A quarter turn of a knob should lock or free a hand-moved stage. The part between knob and stage presses on a fixed 6 mm steel rod, along which the stage slides. Distances count from the rod's surface, square to it. The stage's carrier has an M8 thread from 0 to 12 mm. The knob is a 16 mm ball with flats 14 mm apart and a 5.3 mm hole; its middle belongs at 50 mm, in front of the bench plate where fingers can reach it. A nut with an M5 thread 12 mm deep locks the ball from outside.

People will lean on the ball: allow 200 N across it. The room is dry and clean. Thirty are needed each year.

Leaning, not clamping, is the hard case. The weakest section is the relief behind the M8 thread, 6.1 mm across and up to 35.5 mm from the ball's middle. There 200 N gives 200 x 35.5 / 22.3 = 318 MPa. Free-cutting stainless steel would bend, so I turn the spindle from 42CrMo4 bar bought heat-treated, and blacken it.

It is 67 mm long. The tip is 5 mm across and 2 mm long, smaller than the thread's core, so a burr raised by the rod can't jam it on the way out. The M8 thread behind it engages 10 mm of the carrier. A 9 mm collar begins at 17 mm, 5 mm clear of the carrier, so it never stops the tip from reaching the rod.

A 7 mm shank ends in a shoulder at 43 mm, against which the ball sits. The last 24 mm is 5 mm across, for the ball and the thread of its nut.

CAD program (OpenSCAD, mm):

```openscad
// X clamp spindle. Its tip, at z = 0, presses the clamp rod.

$fn = 96;

PITCH = 1.25;  // M8
CLAMP_ROD_Y = -119;
CLAMP_ROD_D = 6;
X_CLAMP_THREAD = 8;
X_BALL_Y = -172;

ball = CLAMP_ROD_Y - CLAMP_ROD_D / 2 - X_BALL_Y;

// A stepped shaft along z: each step is a diameter and the z where it ends. Outer corners are chamfered.
module turned(start, steps, edge = 0.3) {
    radii = [0, for (step = steps) step[0] / 2, 0];
    ends = [start, for (step = steps) step[1]];
    profile = [
        for (i = [1 : len(steps)])
            let (r = radii[i], z = ends[i - 1], end = ends[i])
            each concat(
                r - radii[i - 1] > 1.5 * edge ? [[r - edge, z], [r, z + edge]] : [[r, z]],
                r - radii[i + 1] > 1.5 * edge ? [[r, end - edge], [r - edge, end]] : [[r, end]]
            )
    ];
    rotate_extrude()
        polygon(concat([[0, start]], profile, [[0, ends[len(steps)]]]));
}

// Steps of a thread that runs up to a shoulder and ends in a relief.
function stud(d, shoulder, pitch = PITCH) = [
    [d, shoulder - 2 * pitch],
    [round((d - 1.5 * pitch) * 10) / 10, shoulder]
];

turned(0, concat(
    [[5, 2]],
    stud(X_CLAMP_THREAD, 17),
    [[9, 24], [7, ball - 7], [5, ball + 17]]
));
```
